A wearer grips a bar inside a powered arm and gives commands with the fingers of that hand. Four lever microswitches must sit where a finger has to leave the bar to press one. Design the piece that holds them; one a year.

It mounts on the rear of a rotary actuator, 42 mm in diameter, whose axis is the datum (y toward the thumb, z toward the back of the hand). Three M3 countersunk screws pass through it and the actuator, on a 36 mm circle, the first at +y. The switches stand on 6 mm spacers, with their hole pairs centred at z = -47 and y = -39.5, -18.5, 2.5 and 23.5. Each pair is 9.5 mm apart and takes M2 screws.

The actuator's rear face is 28.7 mm from the bar's surface; fingers need 25 mm. Allow for a 20 N knock on a switch.

With 28.7 mm from actuator to bar and 25 mm needed for fingers, the plate may be 3.7 mm thick at most. I take 3 mm aluminium 6061-T6, laser-cut, then drilled, tapped and anodised black. Flat plate does it without a bend.

A round head of 22.5 mm radius covers the actuator's rear and takes its three screws, so the plate needs no fixings of its own. The countersinks are 1.7 mm deep, and the heads stay out of the finger space. The head has a 24 mm opening in the middle.

A 45 mm wide neck leads down to a bar of 84 x 10 mm for the four switches, with 5 mm fillets at the corners. The eight M2 holes are tapped through the plate, so no nuts are needed behind it.

A 20 N knock on the row acts 31 mm below the lowest screw: 0.63 N m on a neck of 45 x 3 mm, less one countersunk hole, or about 11 MPa. On the switch at y = -39.5 it bends the row harder: it acts 16 mm outside the M2 hole beside the neck, 0.33 N m on 10 x 3 mm less that hole, or about 27 MPa. The alloy yields at about 276 MPa, so both hold.

The part in FreeCAD (millimetres):

```python
"""Key plate. Hangs on the wrist actuator's screws and holds the four switches clear of the fist: a finger leaves the bar to press its key. Its x and y are the arm's y and z."""

import math
import FreeCAD as App
import Part
from FreeCAD import Vector

CLEAR = {2: 2.2, 2.5: 2.7, 3: 3.4, 4: 4.5, 5: 5.5}
WRIST_VANE_CIRCLE = 36  # face of the CRB2-20 pattern: three holes on a circle of 36
KEY_PLATE_T, KEY_PLATE_R, KEY_PLATE_BORE, KEY_ROW = 3, 22.5, 24, (84, 10)
KEY_Y = -8
KEY_Z = -47
SWITCH_PITCH = 21
SWITCH_HOLES = 9.5
SIDES = (1, -1)


def sin(angle):
    return math.sin(math.radians(angle))


def cos(angle):
    return math.cos(math.radians(angle))


def polar(r, angle):
    return r * cos(angle), r * sin(angle)


def arc(x, y, r, start, end):
    """An arc about (x, y), from one angle to another."""
    return Part.Arc(*[Vector(x, y, 0) + Vector(*polar(r, a), 0) for a in (start, (start + end) / 2, end)])


WRIST_VANE_SCREWS = [polar(WRIST_VANE_CIRCLE / 2, a) for a in (0, 120, 240)]
SWITCH_Y = [KEY_Y + (k - 1.5) * SWITCH_PITCH for k in range(4)]

left, right = KEY_Y - KEY_ROW[0] / 2, KEY_Y + KEY_ROW[0] / 2
bottom, top = KEY_Z - KEY_ROW[1] / 2, KEY_Z + KEY_ROW[1] / 2
row_r, neck_r = 2, 5

# Counterclockwise from the round end, with straight lines between the arcs
arcs = [
    arc(0, 0, KEY_PLATE_R, 0, 180),
    arc(-KEY_PLATE_R - neck_r, top + neck_r, neck_r, 0, -90),
    arc(left + row_r, top - row_r, row_r, 90, 180),
    arc(left + row_r, bottom + row_r, row_r, 180, 270),
    arc(right - row_r, bottom + row_r, row_r, 270, 360),
    arc(right - row_r, top - row_r, row_r, 0, 90),
    arc(KEY_PLATE_R + neck_r, top + neck_r, neck_r, 270, 180),
]
edges = []
for a, b in zip(arcs, arcs[1:] + arcs[:1]):
    edges += [a.toShape(), Part.LineSegment(a.EndPoint, b.StartPoint).toShape()]
outline = Part.Face(Part.Wire(edges))

plate = outline.extrude(Vector(0, 0, KEY_PLATE_T))
plate = plate.cut(Part.makeCylinder(KEY_PLATE_BORE / 2, KEY_PLATE_T))

for y in SWITCH_Y:
    for side in SIDES:
        at = Vector(y + side * SWITCH_HOLES / 2, KEY_Z, 0)
        plate = plate.cut(Part.makeCylinder(2 / 2, KEY_PLATE_T, at))

d, sink = CLEAR[3], 6.8
for y, z in WRIST_VANE_SCREWS:
    at = Vector(y, z, 0)
    plate = plate.cut(Part.makeCylinder(d / 2, KEY_PLATE_T, at))
    plate = plate.cut(Part.makeCone(sink / 2, d / 2, (sink - d) / 2, at))

result = plate
Part.show(result)
```
